Background: a toy robot's torso is an oval shell in two halves, with four inserts trapped between them. This is the back. Heights are from its underside; y runs back from the seam.

- Front's half widths at the seam: 23.1 at height 4.7, 31.4 at 18, 37.9 at 40.4, 41 near the top at 87. Its edge is 2.1 thick, with a 1.5 mm lip on the inner side from 7 to 63.5.
- Front's screw bosses: 5.4 across, 2.1 pilots for 2.6 x 8 tapping screws, ending at (x ±20.4, y -7, height 79) and (±17, 1, 13).
- Inserts to hold: flange 26 x 13 x 1.4 at height 2.3 round an 18 mm tube; flange 29 x 26 x 1.4 at 84.7 under a 23.9 mm post; two 16 mm tubes at height 73.5, with waists 15.8 square and 2.1 long at x = ±28.4, each between two 19.6 mm flanges.
- The torso turns on the base's flat seat, 22 across and 0.2 below the torso's underside.
- The post may be pushed down with 100 N.
- Keep it light, with no screw in a child's reach.

The inserts cross the seam, so this half needs the same ribs as its partner: slotted pairs for the two flanges, and a 1.8 mm rib in each square waist. All stand square to the seam and thicken toward the wall, so an ABS moulding draws straight off to the back.

To keep it light the skin is 1.5 mm, with a thicker strip only along the seam, where the rebate for the front's lip is cut. A low rib across the back at height 40 stiffens the wall.

The screws enter from this side. Each well is 8 mm outside with a 5.6 mm bore, and its floor leaves 2 mm under the head. That puts the heads deep inside, out of reach. The upper wells run 8 mm forward past the seam to meet their bosses; that pair closes the seam between neck and shoulders, where the inserts pry it open.

CAD program (build123d, mm):

```python
"""Torso back."""

from functools import cache
from math import copysign, cos, pi, radians, sin, tan
from build123d import *

wall = 2
skin, seam_wall = 1.5, 2.1  # the wall of head and torso, thin to keep the weight low; and along their seams
draft = 1  # degrees
fine_draft = 0.7  # degrees, in bores and on the ends of shells
edge_round = 0.6
rib = 1.2
lip_height, lip_play = 1.5, 0.15  # step joint between two half shells
reach = 300  # longer than any piece
mount_d = 16
end_float = 0.4
trap_play, trap_flange = 0.1, 1.4  # on each side of a trapped piece, and the thickness of its flanges
spool_flats = 15.8
spool_rib = 1.8
tongue_root = 22
waist_socket_d = 18
waist_flange, waist_rib = (26, 13), (11, 7.5)  # width and depth; x and height of the two ribs that hold it down
thrust_d = 22
thrust_pad = 0.2
screw_hole_d = 2.9
screw_boss_d = 5.4
well_d, well_bore_d, spigot_height, boss_reach = 8, 5.6, 1, 44
waist_z = 64
torso_height = 87
torso_ratio = 0.64  # depth to width
torso_outline = [(17.5, -1), (23.1, 4.7), (26.4, 9.2), (31.4, 18), (34.7, 27), (37.9, 40.4), (40.5, 62.7), (41.3, 88)]
shoulder_x, shoulder_z = 42.2, 73.5
post_top = 123.5
torso_rib_z, torso_rib_height = 40, 3.5
neck_flange, neck_rib = (29, 26), (13.3, 12)  # width and depth; x and height of the two ribs under the torso's top that carry it
shoulder_rib_x, shoulder_rib_z = 28.4, 61  # the rib that holds a shoulder mount runs down from the top
torso_screws = [(20.4, -8, 79, 12.4, 90), (17, 0, 13, 11.8, -30)]  # x each side, y of the joint, height, depth of the front's pilot, angle of the rib; the upper pair closes the seam between neck and shoulders
head_z = 151.4
crown_d = 23.4
crown_seat = waist_z + post_top - end_float - head_z
neck_play = 0.4
hub_width = 11
journal_length = hub_width + end_float


def slope(angle):
    return tan(radians(angle))


def turned(points, rounds=()):
    """A body of revolution about Z through points (radius, z); rounds: (number of the point, radius of its fillet)."""
    with BuildPart() as body:
        with BuildSketch(Plane.XZ) as profile:
            Polygon(*points, align=None)
            for corner, radius in rounds:
                fillet(profile.vertices().sort_by_distance((*points[corner], 0))[0], radius)
        revolve(axis=Axis.Z)
    return body.part


def pin(d, z0, z1, angle=draft):
    """A drafted round about Z: d across at z0, and wider by the angle toward z1."""
    return turned([(0, z0), (d / 2, z0), (d / 2 + abs(z1 - z0) * slope(angle), z1), (0, z1)])


def facing_front(x, y, z, angle=0):
    """A place whose Z points to the front."""
    return Pos(x, y, z) * Rot(90, 0, 0) * Rot(0, 0, angle)


def oval_line(half_width, half_depth, fullness=0):
    """A closed oval that starts at the back: an ellipse, made squarer by its fullness."""

    def point(k):
        t = pi / 2 + 2 * pi * k / 16
        return Vector(half_width * cos(t), half_depth * sin(t)) * (1 + fullness * sin(2 * t) ** 2)

    ways = [(point(k + 0.01) - point(k - 0.01)) / 0.02 for k in range(16)]
    return Edge.make_spline([point(k) for k in range(16)], ways, periodic=True, parameters=list(range(17)), scale=False)


def oval(half_width, half_depth, fullness=0):
    return Face(Wire([oval_line(half_width, half_depth, fullness)]))


def oval_loft(outline, ratio, inset=0, fullness=0, count=14):
    """Ovals lofted through an outline of (half width, z), ratio as deep as wide, and inset under that skin."""
    curve = Edge.make_spline([Vector(*point) for point in outline])
    with BuildPart() as body:
        for k in range(count):
            point, way = curve @ (k / (count - 1)), curve % (k / (count - 1))
            with BuildSketch(Plane.XY.offset(point.Y + inset * way.X)):
                add(oval(point.X - inset * way.Y, point.X * ratio - inset * way.Y, fullness))
        loft()
    return body.part


def drafted_slab(z0, z1):
    """All between two heights, whose faces lean in from the seam toward front and back."""
    fall = reach / 4 * slope(fine_draft)
    with BuildPart() as slab:
        with BuildSketch(Plane.YZ):
            Polygon((0, z0), (reach / 4, z0 + fall), (reach / 4, z1 - fall), (0, z1), (-reach / 4, z1 - fall), (-reach / 4, z0 + fall), align=None)
        extrude(amount=reach / 2, both=True)
    return slab.part


def half_shell(whole, body, thickness, lip_span, front):
    """The front or back of a hollow body. Between the heights of lip_span the front's lip lies in a rebate of the back."""
    play = 0 if front else lip_play
    with BuildPart() as lip:
        with Locations((0, 0, sum(lip_span) / 2)):
            Box(reach, 2 * (lip_height + play), lip_span[1] - lip_span[0] + 2 * play)
        add(body(thickness / 2 + lip_play / 2 - play), mode=Mode.INTERSECT)
        Box(reach, reach, reach, align=(Align.CENTER, Align.MAX, Align.CENTER))
    with BuildPart() as half:
        add(whole)
        add(lip.part, mode=Mode.INTERSECT if front else Mode.SUBTRACT)
    return half.part


def seam_bead(body, span):
    """What thickens a thin shell along its seam, so that lip and rebate both have a wall; it runs a little past both heights of span."""
    with BuildPart() as bead:
        with Locations((0, 0, sum(span) / 2)):
            Box(reach, 14, span[1] - span[0] + 2)
        add(body(skin / 2), mode=Mode.INTERSECT)
        add(body(seam_wall, 1.2), mode=Mode.SUBTRACT)
    return bead.part


def seam_rib(width, height):
    """A rib that stands square to the seam in both halves, and thickens toward their walls."""
    more = 2 * boss_reach * slope(fine_draft)
    with BuildPart() as web:
        for y, grow in ((-boss_reach, more), (0, 0), (boss_reach, more)):
            with BuildSketch(Plane.XZ.offset(y)):
                Rectangle(width + grow, height + grow)
        loft(ruled=True)
    return web.part


def seam_flange(width, depth, thickness):
    """A flat flange across the seam, which thins toward front and back."""
    less = depth * slope(fine_draft)
    with BuildPart() as plate:
        for y, shrink in ((-depth / 2, less), (0, 0), (depth / 2, less)):
            with BuildSketch(Plane.XZ.offset(y)):
                Rectangle(width - shrink, thickness - shrink)
        loft(ruled=True)
    return plate.part


waist_flange_z = skin + trap_play + trap_flange / 2


def screw_places(screws):
    """Each screw's place where boss and well meet, with Z to the front and X along its rib, and the depth of its pilot."""
    return [(facing_front(side * x, y, z, angle if side > 0 else 180 - angle), depth) for x, y, z, depth, angle in screws for side in (-1, 1)]


def boss_rib(start, end):
    """The rib from a screw well to the side wall, or from an upper well to the torso's top, along the X of the screw's place; it thickens toward its end."""
    foot = rib / 2 + abs(end - start) * slope(fine_draft)
    with BuildPart() as web:
        with BuildSketch(Plane.YZ):
            Polygon((-rib / 2, start), (rib / 2, start), (foot, end), (-foot, end), align=None)
        extrude(amount=14)
    return web.part


@cache
def torso_body(inset=0, ratio=torso_ratio):
    with BuildPart() as body:
        add(oval_loft(torso_outline, ratio, inset))
        add(drafted_slab(inset, torso_height - inset), mode=Mode.INTERSECT)
        if not inset:
            fillet([edge for edge in body.edges() if edge.bounding_box().size.Y > wall > edge.bounding_box().size.Z], edge_round)
    return body.part


shoulder_places = [Pos(side * (shoulder_x + journal_length), 0, shoulder_z) * Rot(0, side * 90, 0) * Rot(0, 0, 90) for side in (-1, 1)]
torso_lip = (7, shoulder_z - 10)


def neck_tube_bore(z):
    """The radius inside the head's tube, z above the underside of the head."""
    return crown_d / 2 + (crown_seat - z) * slope(fine_draft)


neck_foot = neck_tube_bore(waist_z + torso_height - head_z) - neck_play / 2  # its radius
neck_flange_z = torso_height - skin - trap_play - trap_flange / 2


def trap_ribs(ribs, flange, wall_z, flange_z):
    """Two ribs on the torso's top or bottom, slotted for a flange that lies against it."""
    (x, height), relief = ribs, copysign(0.4, wall_z - flange_z)
    with BuildPart() as trap:
        with Locations((-x, 0, wall_z), (x, 0, wall_z)):
            add(seam_rib(rib, 2 * height))
        add(Pos(0, 0, flange_z + relief / 2) * seam_flange(flange[0] + 2, flange[1] + 2 * trap_play, trap_flange + 2 * trap_play + abs(relief)), mode=Mode.SUBTRACT)
    return trap.part


@cache
def torso_shell():
    """Both halves as one, with the holes and ribs in the seam that trap the shoulder mounts, the neck post and the waist's socket."""
    with BuildPart() as ribs:
        with Locations(*[(side * shoulder_rib_x, 0, torso_height) for side in (-1, 1)]):
            add(seam_rib(spool_rib, 2 * (torso_height - shoulder_rib_z)))
        add(Pos(0, 0, shoulder_z) * seam_flange(reach / 3, spool_flats + 2 * trap_play, spool_flats + 3 * trap_play), mode=Mode.SUBTRACT)
        add(trap_ribs(neck_rib, neck_flange, torso_height, neck_flange_z))
        add(trap_ribs(waist_rib, waist_flange, 0, waist_flange_z))
        add(Pos(0, 0, torso_rib_z) * seam_rib(reach / 3, rib) - torso_body(skin + torso_rib_height))
        add(torso_body(skin / 2), mode=Mode.INTERSECT)
    with BuildPart() as torso:
        add(torso_body())
        add(pin(thrust_d, -thrust_pad, skin / 2, 0))
        add(torso_body(skin), mode=Mode.SUBTRACT)
        add(seam_bead(torso_body, (torso_lip[0], shoulder_z + mount_d / 2 + 1)))
        add(ribs.part)
        with Locations(*shoulder_places):
            add(pin(mount_d + 2 * trap_play, -tongue_root, 0, 0), mode=Mode.SUBTRACT)
        add(pin(2 * (neck_foot + trap_play), torso_height - 2 * skin, torso_height + 1, 0), mode=Mode.SUBTRACT)
        add(pin(waist_socket_d + 2 * trap_play, -1, 2 * skin, 0), mode=Mode.SUBTRACT)
    return torso.part


shell = half_shell(torso_shell(), torso_body, seam_wall, torso_lip, front=False)
body = torso_body
screws = torso_screws

places = [place for place, _ in screw_places(screws)]
with BuildPart() as wells:
    for place in places:
        add(place * (pin(well_d, 0, -boss_reach, fine_draft) + boss_rib(place.position.Y - lip_height - 1, -boss_reach)))
    add(body(skin / 2), mode=Mode.INTERSECT)
with BuildPart() as hole:
    add(pin(well_bore_d, -spigot_height - wall, -boss_reach, fine_draft))
    add(pin(screw_hole_d, -spigot_height - wall, 0))
    add(pin(screw_boss_d + 2 * lip_play, -spigot_height, 1, 5))
with BuildPart() as half:
    add(shell)
    add(wells.part)
    with Locations(*places):
        add(hole.part, mode=Mode.SUBTRACT)

result = half.part
```
